The hand of a palletizing robot is built under a 9.5 mm aluminium plate, 450 × 680 mm. Its two short edges stick out past the frame below, and would bend when the hand bumps a stack. Each needs a stiffener underneath.

- Place: flush with the short edge. The two long edges already have stiffeners, whose inner faces are 399.2 mm apart.
- Depth inward from the edge: at most 29 mm, where screw heads begin.
- The plate has two 6.6 mm holes for M6 screws from above, 12.7 mm in from the edge and 56 mm to each side of its middle.
- Load: a knock of 1 kN, up or down, anywhere along the edge.
- Cement dust and damp, with no upkeep.
- 400 a year, two to a robot.

A plain bar does this job. It is sawn from 25.4 × 38.1 mm flat bar in 6061-T6 and stands on edge, with its greater depth against the bending. By itself it is some 60 times as stiff as the strip of plate above it.

The worst knock comes at an end, about 143 mm beyond the nearer screw. It gives 143 N·m, and at the screw's hole just under 30 MPa, so a stock size is ample. The 25.4 mm width leaves nearly 4 mm to the screw heads behind.

The length is 398.2 mm, which leaves 0.5 mm at each end. A saw holds that easily, and the bar drops in between its neighbours without trimming. Two M6 threads, 14 mm deep, are drilled and tapped in a jig. The bar needs no other machining.

Anodising alone does not protect it here: damp cement is strongly alkaline, and eats the oxide layer and then the metal. Before it is fitted, the bar must have an epoxy powder coat all over, about 0.08 mm thick, with the two threads plugged. That still leaves 0.4 mm at each end.

The part in CadQuery (millimetres):

```python
"""End rail."""

import cadquery as cq

PITCH = {3: 0.5, 4: 0.7, 5: 0.8, 6: 1, 8: 1.25, 10: 1.5, 12: 1.75, 16: 2, 20: 2.5}
CORE = {3: 2.5, 4: 3.3, 5: 4.2, 6: 5, 8: 6.8, 10: 8.5, 12: 10.2, 16: 14, 20: 17.5}
PALM_X = 450
RAIL_W, RAIL_H = 25.4, 38.1
END_RAIL_SCREWS = (-56, 56)


def tapped(body, spots, d, depth, beyond=3):
    """Blind threads from the workplane down to depth, drilled some pitches beyond."""
    return (
        body.pushPoints(spots)
        .hole(d, depth)
        .pushPoints(spots)
        .hole(CORE[d], depth + beyond * PITCH[d])
    )


length = PALM_X - 2 * RAIL_W - 1
screws = END_RAIL_SCREWS

bar = (
    cq.Workplane("XY")
    .box(length, RAIL_W, RAIL_H, centered=(True, True, False))
    .translate((0, 0, -RAIL_H))
)
bar = tapped(bar, [(x, 0) for x in screws], 6, 14)

result = bar
```
